The chamber of a nitrogen dry cabinet is closed at the top by this panel. Above it lies a hollow for wiring, under a removable cap.

- Fills the space between side walls 897.6 mm apart and between front and back panels 550.8 mm apart, gas-tight all round.
- The side walls end 17.5 mm above its underside; front and back panels go on upward. The cap's underside is 60.8 mm above the same face.
- One valve cable passes through an M12 gland, 33 mm from the right wall and 159 mm behind the front panel. The gland seals on a flat face.
- A lug 38 mm wide meets the underside at the middle of the front edge.
- Gas pressure from below: an estimated 200 Pa at most.
- Room temperature, dry nitrogen below, earthed.
- We need 300 a year.

A flat sheet would have to be welded in the corners between the panels. I fold all four edges upward instead, away from the gas. The chamber side stays smooth, and each seam runs along a flange edge that a torch or laser reaches from above before the cap goes on. At 18 mm the flanges end level with the side walls to within 0.5 mm, so those two seams lie on the cabinet's edge.

The part is laser-cut and folded from 304, which welds well and conducts to earth, and is passivated with the finished shell. The sheet is 1.21 mm. Taken as a strip supported only at front and back, 200 Pa over 551 mm gives 7.6 N·mm per mm of width, or 31 MPa. For strength it needs no stiffener.

The gland's 12.3 mm hole is the only opening that stays. It lies well inside the bend, so nut and seal both sit on flat sheet.

As drawn, the four corners would leak: each has a relief 2.4 mm square, and the flanges' ends don't meet above it. All four must be TIG welded shut and dressed before the panel goes in.

CAD program (build123d, mm):

```python
"""Roof. The origin is the middle of its underside; z points up and the front lies toward -y."""

from build123d import *

W = 900
D = 600
T = 1.21
FLANGE = 18
PUNCH_ROOM = 60
RAIL = 30
INNER = W / 2 - T
FRAME_Y, BACK_Y = RAIL + T, D - FLANGE  # the chamber's front and rear faces
DECK_Y = (FRAME_Y + BACK_Y) / 2
HOSE_X = 416
GLAND = (HOSE_X, 190)  # x from the cabinet's middle; y, like FRAME_Y, from the doors' faces


def folded(points, t=T, r=None):
    """The section of a sheet that is bent along this middle line."""
    with BuildSketch() as section:
        with BuildLine():
            FilletPolyline(points, radius=(r or t) + t / 2)
        trace(line_width=t)
    return section.sketch


def channel(width, depth, lip=0, t=T, r=None):
    """A channel on its back; a positive lip turns inward, a negative one outward."""
    x, y = (width - t) / 2, depth - t / 2
    leg = [(x, t / 2), (x, y), (width / 2 - lip, y)] if lip else [(x, t / 2), (x, depth)]
    return folded([(-u, v) for u, v in reversed(leg)] + leg, t, r)


def pan(width, height, depth, lips=(0, 0), t=T, r=None):
    """A tray on its back with relieved corners, drawn open. Lips along x stop short, to let the last two bends' punch in."""
    bend = (r or t) + t
    with BuildPart() as p:
        for plane, across, along, lip in zip((Plane.YZ, Plane.XZ), (height, width), (width, height), lips):
            with BuildSketch(plane):
                add(channel(across, depth, lip, t, r))
            extrude(amount=along / 2 - bend, both=True)
            with BuildSketch(plane):
                add(channel(across, depth, lip, t, r))
                Rectangle(2 * across, 2 * bend, mode=Mode.SUBTRACT)
            extrude(amount=along / 2 - t - 0.2, both=True)
            if lip and plane == Plane.YZ:
                with Locations((0, 0, depth)), GridLocations(width, 0, 2, 1):
                    Box(2 * PUNCH_ROOM, height, 2 * bend, mode=Mode.SUBTRACT)
    return p.part


def make_floor():
    return pan(2 * INNER, BACK_Y - FRAME_Y, FLANGE)


with BuildPart() as p:
    add(make_floor())
    with Locations((GLAND[0], GLAND[1] - DECK_Y)):
        Hole(12.3 / 2)

result = p.part
```
